This pulley sits on the drive roller of a treadmill and takes the motor's belt.

- Roller: steel tube, 60 mm outside. The pulley goes on from the end and stays for life.
- Belt: ribbed, section J, 8 ribs at a pitch of 2.34 mm.
- The motor's own pulley is 32 mm across and turns at up to 4,250 rpm. The roller should then turn at 1,500 to 1,650 rpm.
- Peak torque from a footfall: 21 Nm.
- Room: 30 mm along the roller, 100 mm in diameter.
- Warm, dusty air beside the motor; 30,000 a year.

The ratio sets the size: 86 mm against 32 mm gives 2.69, so 4,250 rpm becomes 1,580 rpm.

Glass-filled nylon can be moulded with its grooves finished. They run round the rim and would lock the part in a plain mould, so two jaws form them and draw aside first. Eight grooves, 1.8 mm deep, take up 18 mm of the 25 mm width, and the plain edges keep the belt from the ends.

Between rim and hub there is only a 3 mm web in the middle plane, open to both sides. This keeps the walls near 2 to 4 mm, so the rim stays round as it cools.

The bore is turned after moulding to 59.7 mm, which is 0.3 mm tight on the tube, with a 2 mm lead-in at both ends. That stretches the hub by 0.5%, well under the 3% or so at which this nylon breaks. 21 Nm means 700 N at the bore, spread over 60π x 21 mm: 0.18 MPa of shear. A fit of 0.09 mm would be too light for that. At 60 °C the nylon bore has grown some 0.04 mm more than the steel, which would leave 0.05 mm, or 0.08% of stretch. Relaxed nylon, at about 3,000 MPa, then pulls with 2.5 MPa. Even if its whole section of 180 mm² pulled, the pressure would be 2 x 180 x 2.5 / (60 x 21) = 0.71 MPa, which at a friction of 0.2 holds only 0.14 MPa. Of the 0.3 mm, 0.26 mm is left when warm, and the hub's 80 mm² alone hold 0.33 MPa. Whether the press fit keeps its grip as the nylon relaxes is to be tested.

CAD program (FreeCAD, mm):

```python
"""Pulley."""

import FreeCAD as App
import Part
from FreeCAD import Vector

ROLLER = (60, 3)
PULLEY_D = 86
PULLEY_W = 25
RIBS = 8
RIB_PITCH = 2.34

PULLEY_BORE = ROLLER[0] / 2 - 0.15  # radius; 0.3 mm tight on the roller, to grip when warm

r, bore, half = PULLEY_D / 2, PULLEY_BORE, PULLEY_W / 2
grooves = [(r - depth, (k - (RIBS - 1) / 2) * RIB_PITCH + z) for k in range(RIBS) for depth, z in ((0, -0.9), (1.8, -0.25), (1.8, 0.25), (0, 0.9))]
face = [(r, half), (r - 3.7, half), (r - 4, 1.5), (bore + 3.5, 1.5), (bore + 3.2, half), (bore + 0.6, half), (bore, half - 2)]

points = [Vector(x, 0, z) for x, z in [*grooves, *face, *[(x, -z) for x, z in reversed(face)]]]
profile = Part.Face(Part.makePolygon([*points, points[0]]))

result = profile.revolve(Vector(0, 0, 0), Vector(0, 0, 1), 360)
Part.show(result)
```
